- Lower half of the gearbox that swings a toy excavator's upper works; it locates all shafts.
- Datum: output axis and the deck's surface under the box. x runs along the motor, in mm.
- Output, about 39 rpm: 12.9 journal through the bottom, with a 15 flange starting at height 1.8 and a 22.4 gear from 2.6. Its pinion's mesh, centred 7.4 below the deck's surface, pushes sideways with 26 N when the clutch slips; the shaft's other end runs in the lid at height 22.6.
- Gear pins, 2 mm: (13.0, −4.7), gear from height 2.6, with an 18.7 wheel from 7.2; (24.1, −7.7), gear from 2.8, with an 11.0 worm wheel at the motor's height.
- Motor: 25 long, 20.1 high, 15.1 wide, front at x 30.6, axis y −15.2, height 11.7; front boss 6.1, rear bearing 6.1; two terminals, 6.6 above and below the axis, stand out 3 behind.
- Lid meets it at height 11.7; two 2.3 screws come down at (−10.6, −10.6) and (59, −9).
- Deck posts, 10.1 high, at (18, 11) and (60.6, −21.4), for 2.3 screws.
- Made at 100,000 a year; hand assembly.

Hand assembly is easiest if every part drops in from above. The joint lies at the motor's axis, so I shape the case as an open tray and lay pins, gears and motor in it.

It is moulded in ABS, with a 1.6 mm floor and walls. The floor carries blind 2.0 mm pin seats at the two gear levels, and a 13.1 mm hole for the output's journal. That hole takes about 26 × 30.0 / 21.8 = 36 N from the pinion. On 12.9 × 1.6 mm this is 1.7 MPa, and at 39 rpm the journal rubs at only 0.03 m/s, so the plain floor serves as a bearing if it is greased.

Two ribs fork the motor's front boss and fix its distance from the worm wheel. A notch in the end wall takes the rear bearing and the lower terminal. The notch leans 3°, so the mould's core can close it without a slide.

Ears with 1.85 mm pilots take the lid's screws. Two flat feet reach out at the rim to the deck's posts, where a screwdriver gets at them.

CAD program (build123d, mm):

```python
"""Slew case. z = 0 is the inside of its floor, 1.6 above the deck's surface."""

import math
from functools import cache
from build123d import *

def polar(at, length, angle):
    return at[0] + length * math.cos(math.radians(angle)), at[1] + length * math.sin(math.radians(angle))


WALL = 1.6
DRAFT, FINE_DRAFT, SHUT_OFF = 1.0, 0.6, 3  # the last on windows, where steel shuts on steel
INSIDE_R = WALL / 2
PILOT_D = 1.85
CLEAR_D = 2.6
MOTOR_FLATS = 15.1
MOTOR_L = 25
WORM_WHEEL, FIRST_PINION = (0.5, 20, 0), (0.5, 10, 0.3)
LARGE_WHEEL, STEP_PINION, CLUTCH_WHEEL = (0.5, 36, -0.3), (0.6, 10, 0.3), (0.6, 36, -0.3)
WORM_R = 2.5
WORM_REACH = 6.5
WORM_OFFSET = WORM_R + WORM_WHEEL[0] * WORM_WHEEL[1] / 2
GEAR_PIN_D = 2
GEAR_PIN_SUNK = 0.9
MOTOR_LEVEL = 10.1
CASE_WINDOW = 2
LOW_LEVEL = 1.2
STEP_LEVEL = 1
JOURNAL_D = 12.8


def centres(a, b):
    return a[0] * (a[1] + b[1]) / 2


SLEW_STEP = polar((0, 0), centres(STEP_PINION, CLUTCH_WHEEL), -20)
SLEW_WORM = polar(SLEW_STEP, centres(FIRST_PINION, LARGE_WHEEL), -15)
SLEW_EARS, SLEW_FEET = [(-10.6, -10.6), (59, -9)], [(18, 11), (60.6, -21.4)]


def outline(*corners):
    """A polygon; a corner's third number is its radius."""
    with BuildSketch() as sketch:
        Polygon(*[c[:2] for c in corners], align=None)
        for x, y, radius in [c for c in corners if len(c) > 2 and c[2]]:
            fillet(sketch.vertices().sort_by_distance((x, y, 0))[0], radius)
    return sketch.sketch


def rect(x0, y0, x1, y1, radius=0):
    return outline((x0, y0, radius), (x1, y0, radius), (x1, y1, radius), (x0, y1, radius))


def discs(d, *places):
    with BuildSketch() as sketch:
        with Locations(*(places or [(0, 0)])):
            Circle(d / 2)
    return sketch.sketch


def slot(a, b, width):
    with BuildSketch() as sketch:
        with Locations(((a[0] + b[0]) / 2, (a[1] + b[1]) / 2)):
            SlotCenterToCenter(math.dist(a, b), width, rotation=heading(a, b))
    return sketch.sketch


def inset(shape, by):
    with BuildSketch() as sketch:
        add(shape)
        if by:
            offset(amount=-by, kind=Kind.INTERSECTION)
    return sketch.sketch


def heading(a, b):
    return math.degrees(math.atan2(b[1] - a[1], b[0] - a[0]))


def prism(sketch, start, end, lean=DRAFT, on=Plane.XY):
    """A sketch extruded from one level to another, narrowing by its draft on the way."""
    way = Vector(0, 0, math.copysign(1, end - start))
    solids = []
    for face in sketch.faces():
        solid = Solid.extrude(face.moved(Pos(0, 0, start)), way * abs(end - start))
        if lean:
            solid = solid.draft([f for f in solid.faces() if abs(f.normal_at().Z) < 0.5], Plane((0, 0, start), z_dir=way), lean)
        solids.append(solid.moved(on.location))
    return solids[0] if len(solids) == 1 else Compound(solids)


def pad(sketch, start, end, lean=DRAFT, on=Plane.XY):
    add(prism(sketch, start, end, lean, on))


def pocket(sketch, start, end, lean=DRAFT, on=Plane.XY):
    add(prism(sketch, start, end, lean, on), mode=Mode.SUBTRACT)


def at_level(shape, z):
    return shape.edges().filter_by(lambda e: all(abs((e @ t).Z - z) < 0.001 for t in (0, 0.4, 1)))


def round_pocket(sketch, start, end, lean=DRAFT, radius=INSIDE_R):
    """A pocket whose walls run into its floor with a radius."""
    room = prism(sketch, start, end, lean)
    add(room.fillet(radius, at_level(room, end)), mode=Mode.SUBTRACT)


def tray(sketch, rim, back, wall=WALL, lean=DRAFT):
    """A shell that is open at its rim."""
    pad(sketch, rim, back, lean)
    round_pocket(inset(sketch, wall), rim, back - math.copysign(WALL, back - rim), lean, wall / 2)


def motor_face(worm_gear, side):
    return worm_gear[0] + WORM_REACH, worm_gear[1] + side * WORM_OFFSET


def pin_seats(seats, s, on):
    """Bosses on a case's floor that carry the gear pins; seats are (place, level of the gear)."""
    for place, level in seats:
        pad(discs(4.2, place), 0, s * (level - 0.1), on=on)
        pocket(discs(GEAR_PIN_D, place), s * level, -s * GEAR_PIN_SUNK, 0, on)


def motor_fork(face, side, s, on):
    """Two ribs that take the motor's front boss between them."""
    x, y = face
    for near, far in ((3.1, 8.4), (-3.1, -4.4)):
        pad(rect(x - 1.3, y + side * near, x - 0.05, y + side * far), 0, s * (MOTOR_LEVEL if far < 0 else 7.5), FINE_DRAFT, on)
    pad(rect(x - 1.3, y + side * 3.1, x - 0.05, y + side * 6), 0, s * MOTOR_LEVEL, FINE_DRAFT, on)


@cache
def slew_box_plan():
    x, y = motor_face(SLEW_WORM, -1)
    rear, half = x + MOTOR_L + 0.2 + WALL, MOTOR_FLATS / 2 + 0.15 + WALL
    return discs(26.8) + outline((3, 12), (x + 1.5, 1.5, 3), (x + 1.5, y + half), (rear, y + half, 2), (rear, y - half, 2), (18, y - half, 3), (-2, -12.5))


def motor_window(face, s, level):
    """A notch in a gearbox's end wall for the motor's rear bearing and terminals."""
    x, y = face
    return prism(rect(x + MOTOR_L - 1, y - 3.15, x + MOTOR_L + 3, y + 3.15), s * MOTOR_LEVEL, s * level, SHUT_OFF)


def gear_case(plan, face, side, ears, seats, s):
    """The half of a gearbox that carries pins, motor and the output's journal."""
    with BuildPart() as case:
        tray(plan, s * MOTOR_LEVEL, -s * WALL, lean=FINE_DRAFT)
        pad(discs(5.4, *ears), s * MOTOR_LEVEL, s * 2, FINE_DRAFT)
        pocket(discs(PILOT_D, *ears), s * MOTOR_LEVEL, s * 2, FINE_DRAFT)
        pocket(discs(JOURNAL_D + 0.3), 0, -s * WALL, 0)
        add(motor_window(face, s, CASE_WINDOW), mode=Mode.SUBTRACT)
        motor_fork(face, side, s, Plane.XY)
        pin_seats(seats, s, Plane.XY)
    return case.part


with BuildPart() as case:
    add(gear_case(slew_box_plan(), motor_face(SLEW_WORM, -1), -1, SLEW_EARS, [(SLEW_WORM, LOW_LEVEL), (SLEW_STEP, STEP_LEVEL)], 1))
    for x, y in SLEW_FEET:
        pad(slot((x, y), (x - 5, y - (3 if y > 0 else 0)), 5.6) - inset(slew_box_plan(), 0.8), MOTOR_LEVEL, MOTOR_LEVEL - WALL, 0)
    pocket(discs(CLEAR_D, *SLEW_FEET), MOTOR_LEVEL, MOTOR_LEVEL - WALL, 0)

result = case.part
```
